This part holds a quadcopter's battery plug at the tail and stops the battery latch's handle. Datum: the line through two standoffs, 48 apart, on the bottom plate; distances rearward, heights above the plate, mm.
- Standoffs: 5 in diameter, each on a shim 6 across and 0.5 thick. Round each one a brace's underside lies 22.5 up.
- XT60 plug: 15.8 wide, 8.2 high, lying on the plate from -0.5 to 15.5, with its open end to the rear. In each flank is an upright groove 3 wide and 0.85 deep, centred at 3. One flank has its upper and lower edges chamfered by 2.4, which leaves 3.4 of its height flat.
- The plug is pulled and pushed with up to 50 N at every pack change.
- The handle comes down from above and must stop when its underside is 9.5 high at 15.5.
- No fasteners of its own.
- 300 a year.

The standoffs are there already, so the holder simply drops over them. Two sleeves with 5.6 mm bores reach up to 22.2 mm, just under the brace, which keeps the holder from lifting. A small counterbore clears each shim.

Between the sleeves, a block is hollowed from below to fit over the plug, with 0.2 mm a side. A rib on each wall enters the plug's groove and takes the push and pull. One rib engages about 0.65 × 8.2 mm; the other, on the chamfered flank, only 0.65 × 4.05 mm on average. Its half of the 50 N gives 9.5 MPa there, still little for PA12.

The block is 9.5 mm high, which puts its rear edge where the handle has to stop. That leaves a roof of only 1 mm over the plug. A hard press bends it by 0.3 mm at most before it rests on the plug.

Pocket, ribs and sleeves come out of the powder in one piece, without supports.

CAD program (OpenSCAD, mm):

```openscad
// Socket holder. X is forward, with the line through the standoffs at X = -72.5; Z is 0 on the bottom plate.

$fn = 96;

SIDES = [1, -1];  // left, right
SHEET_T = 2.5;
ARM_T = 8;
LEAF_T = 0.8;
FOOT_H = 5.5;
BAY_H = 20;
BAY_Z = FOOT_H + SHEET_T;
MID_Z = BAY_Z + BAY_H;
ARM_Z = MID_Z + SHEET_T;
DECK_Z = ARM_Z + ARM_T;
PRINT_PLAY = 0.3;
TAIL_POST = [-72.5, 24];
POST_D = 5;
LEAF_HINGE = -16.5;  // the latch's hinge, in X
LATCH_SWING = 10;  // its swing in degrees
HANDLE_SPACER_H = 5;
LEAF_Z = DECK_Z - LEAF_T;
HANDLE_Z = LEAF_Z - HANDLE_SPACER_H - SHEET_T;
PLUG_X = -80;
PLUG_L = 16;
PLUG_W = 15.8;
PLUG_H = 8.2;
WASHER_T = 0.5;

PLUG_GROOVE = PLUG_X + 4.5;
PLUG_BACK = PLUG_X - PLUG_L / 2;
HINGE_Z = LEAF_Z + LEAF_T / 2;
HANDLE_STOP_Z = HINGE_Z - (LEAF_HINGE - PLUG_BACK) * tan(LATCH_SWING)
    - (HINGE_Z - HANDLE_Z) / cos(LATCH_SWING);

FRONT = TAIL_POST[0] + 3;
BACK_R = 8;  // radius of the back corners
eps = 0.01;

// Places on the left side, with their twins on the right.
module both(point) {
    for (side = SIDES)
        translate([point[0], side * point[1]]) children();
}

// The sides widen by 1 towards the front; the back corners are round.
module outline() {
    slope = 1 / (FRONT - PLUG_BACK);
    round_y = TAIL_POST[1] - 1 + BACK_R * (slope - sqrt(1 + slope * slope));
    hull() {
        polygon([[FRONT, TAIL_POST[1]], [PLUG_X, 0], [FRONT, -TAIL_POST[1]]]);
        both([PLUG_BACK + BACK_R, round_y]) circle(BACK_R);
    }
}

// the plug's pocket, with a rib in each of its grooves
module pocket() {
    difference() {
        translate([PLUG_X, 0]) square([2 * PLUG_L, PLUG_W + 0.4], center = true);
        both([PLUG_GROOVE, PLUG_W / 2]) square([3 - PRINT_PLAY, 1.3], center = true);
    }
}

module socket_holder() {
    post_h = ARM_Z - BAY_Z - PRINT_PLAY;
    difference() {
        union() {
            linear_extrude(HANDLE_STOP_Z - BAY_Z) outline();  // its back edge stops the release handle
            both(TAIL_POST) cylinder(r = 4.2, h = post_h);
        }
        both(TAIL_POST) {
            translate([0, 0, -eps]) cylinder(r = POST_D / 2 + PRINT_PLAY, h = post_h + 2 * eps);
            translate([0, 0, -eps]) cylinder(r = 3 + PRINT_PLAY, h = WASHER_T + PRINT_PLAY + eps);
        }
        translate([0, 0, -eps]) linear_extrude(PLUG_H + PRINT_PLAY + eps) pocket();
    }
}

socket_holder();
```
